Each lamp has two straight arms that link cast joints and hide the wires. That makes 40,000 a year, all alike.

- The joints' necks face each other with their ends 230 mm apart. Measured from its end, each neck has a mouth 10.6 mm across and 5 deep, an M10 x 1 thread to 12, and a floor at 13.5.
- An M3 set screw in each neck, 2.8 mm from its end, bites into the arm. It also makes the earth contact.
- A 4.6 mm wire braid slides inside and over the ends whenever a joint is turned.
- Load: 17 N m of bending at a neck, from the lamp's weight and a guest's pull.
- Visible between the necks, painted dark; dry rooms.

The bending at the thread decides the wall. With a 1 mm wall, a 10.5 mm tube would keep under 0.2 mm below an M10 x 1 thread. This one is 10.5 mm outside with a 6.1 mm bore, which leaves 1.3 mm under the thread. Its root then has a section modulus of about 51 mm³, and 17 N m gives 335 MPa. That calls for S355 and leaves little over.

The plain tube relieves the thread: it runs 4 mm into each neck's mouth, and there the set screw bites. The ends are turned down to 10 mm over 6.5 mm, of which 5.5 is thread and 1 run-out. The overall length is 230 + 2 x 10.5 = 251 mm.

The tube is sawn to length, then turned and threaded. The bore opens at both ends in a 4 mm radius, so that the braid slides over no edge. The ends are masked from paint for the earth contact.

CAD program (CadQuery, mm):

```python
"""Arm tube."""

from math import sqrt
import cadquery as cq

LAMP_D = 10
LEAD_IN = 0.6
NECK_L = 33
MOUTH_L = 5
IN_NECK, RUN_OUT = 10.5, 1  # how far the tube goes into each neck, and its thread's run-out
ARM_L, TUBE_D = 296, 10.5
TUBE_BORE = 6.1
TUBE_L, NECK_THREAD_L = ARM_L - 2 * (NECK_L - IN_NECK), IN_NECK - MOUTH_L
NECK_SHOULDER = NECK_THREAD_L + RUN_OUT
BELL_D, BELL_R = 8, 4  # the bell mouth of each bore that ends in a neck


def bell_depth(bore, d=BELL_D):
    return sqrt(BELL_R ** 2 - (BELL_R - (d - bore) / 2) ** 2)


def bell_mouth(bore, d=BELL_D):
    """Rounds a bore that comes from below out to d at z = 0, for the braid to slide over."""
    depth = bell_depth(bore, d)
    return (
        cq.Workplane("XZ")
        .moveTo(0, -depth)
        .lineTo(0, 0)
        .lineTo(d / 2, 0)
        .radiusArc((bore / 2, -depth), -BELL_R)
        .close()
        .revolve(360, (0, 0), (0, 1))
    )


bell = bell_mouth(TUBE_BORE).translate((0, 0, TUBE_L / 2))

tube = (
    cq.Workplane("XY")
    .cylinder(TUBE_L, LAMP_D / 2)
    .faces("|Z")
    .edges()
    .chamfer(LEAD_IN)
    .union(cq.Workplane("XY").cylinder(TUBE_L - 2 * NECK_SHOULDER, TUBE_D / 2))
    .faces(">Z")
    .workplane()
    .hole(TUBE_BORE)
    .cut(bell)
    .cut(bell.mirror("XY"))
)

result = tube
```
